We need the piece of a powered exercise glove that covers the back of a right hand, from wrist to just behind the knuckles. Datum: x forward, from near the middle knuckle; y toward the thumb; z up. It is sewn to a cuff and a thumb piece along both side edges, at z -16. Those edges lie at:

- x -118: y -9 and 56
- x -90: -20 and 56
- x -68: -31 and 57
- x -44: -48 and 60
- x -28: -58 and 62
- x -12: -66 and 64

The hand's crown falls from about z 13 at the wrist to 7 at the front. Four finger drives stand on the front part, each tipping its foot with up to 0.12 N m, and a stiff air distributor is glued across it between x -63 and -75. Hook tape must hold hoses on the outside. Sweat is certain. 20,000 a year.

A flat cloth would wrinkle between the narrow wrist and the wide knuckles, and the finger drives would stand on the wrinkles. So the piece is heat-set over a form of the hand and keeps its shape before it is worn.

The cloth is neoprene faced with knit, 2 mm thick. It spreads the tipping load of the drives over the hand, and a loop face on the outside takes the hook tape anywhere. The outside follows six sections, from 65 mm wide at the wrist to 130 at the front, and the inside lies 2 mm under it all over.

The crown stands about 15 mm high at the wrist and 9 at the front, where the back slopes only gently under the drives, so their feet sit flat. Both side edges end at z -16, which gives the cuff and the thumb piece a level seam.

CAD program (build123d, mm):

```python
"""Hand back."""

import math
from build123d import *

CLOTH = 2  # neoprene faced with knit
HAND_ROWS = (  # x, then (y, z) from the little finger's edge over the back to the thumb's
    (-118, ((-9, -16), (-7, -6), (-2, 3), (5, 10), (14, 14), (25, 15.3), (35, 14), (44, 10), (50, 3), (54, -6), (56, -16))),
    (-90, ((-20, -16), (-18, -6), (-13, 3), (-5, 9), (6, 13), (18, 14), (30, 13), (41, 9), (49, 3), (54, -6), (56, -16))),
    (-68, ((-31, -16), (-29, -6), (-23, 3), (-14, 9.5), (-2, 14), (12, 14.5), (27, 11.5), (40, 7), (49, 1.5), (55, -7), (57, -16))),
    (-44, ((-48, -16), (-46, -3), (-37, 4), (-25, 6.5), (-10, 8.5), (9, 10), (33, 7.5), (44, 3.5), (51, 2), (55.5, -3), (58.5, -10), (60, -16))),
    (-28, ((-58, -16), (-55, -1), (-45, 4), (-31, 6.5), (-16, 8), (6, 9), (33, 7), (45, 3.3), (53, 2.5), (58, -2.5), (61, -10), (62, -16))),
    (-12, ((-66, -16), (-64, -1), (-53, 4), (-38, 6.5), (-22, 8), (3, 9), (32, 7), (46, 3.3), (55, 2.8), (60, -2), (63, -10), (64, -16))),
)


def curves(rows, inset):
    """Each row's curve, laid that far under the surface that the rows span."""
    count = 36 if rows is HAND_ROWS else 18
    lines = [Edge.make_spline([Vector(x, y, z) for y, z in points]) for x, points in rows]
    grid = [[line.position_at(k / count) for k in range(count + 1)] for line in lines]
    up = math.copysign(1, grid[0][count // 2].Z - grid[0][0].Z)
    result = []
    for i, line in enumerate(lines):
        points = []
        for k, point in enumerate(grid[i]):
            along = grid[min(i + 1, len(rows) - 1)][k] - grid[max(i - 1, 0)][k]
            inward = line.tangent_at(k / count).cross(Vector(up, 0, 0))
            depth = inset * math.hypot(1, along.dot(inward) / along.X)
            points.append(point + (inward if 0 < k < count else Vector(0, 1 / inward.Y, 0)) * depth)
        result.append(Edge.make_spline(points, parameters=list(range(count + 1))))
    return result


def cloth_sections(rows, outer, inner):
    return [Face(Wire([a, Edge.make_line(a @ 1, b @ 1), b, Edge.make_line(b @ 0, a @ 0)])) for a, b in zip(curves(rows, outer), curves(rows, inner))]


sections = cloth_sections(HAND_ROWS, 0, CLOTH)

with BuildPart() as panel:
    loft(sections)

result = panel.part
```
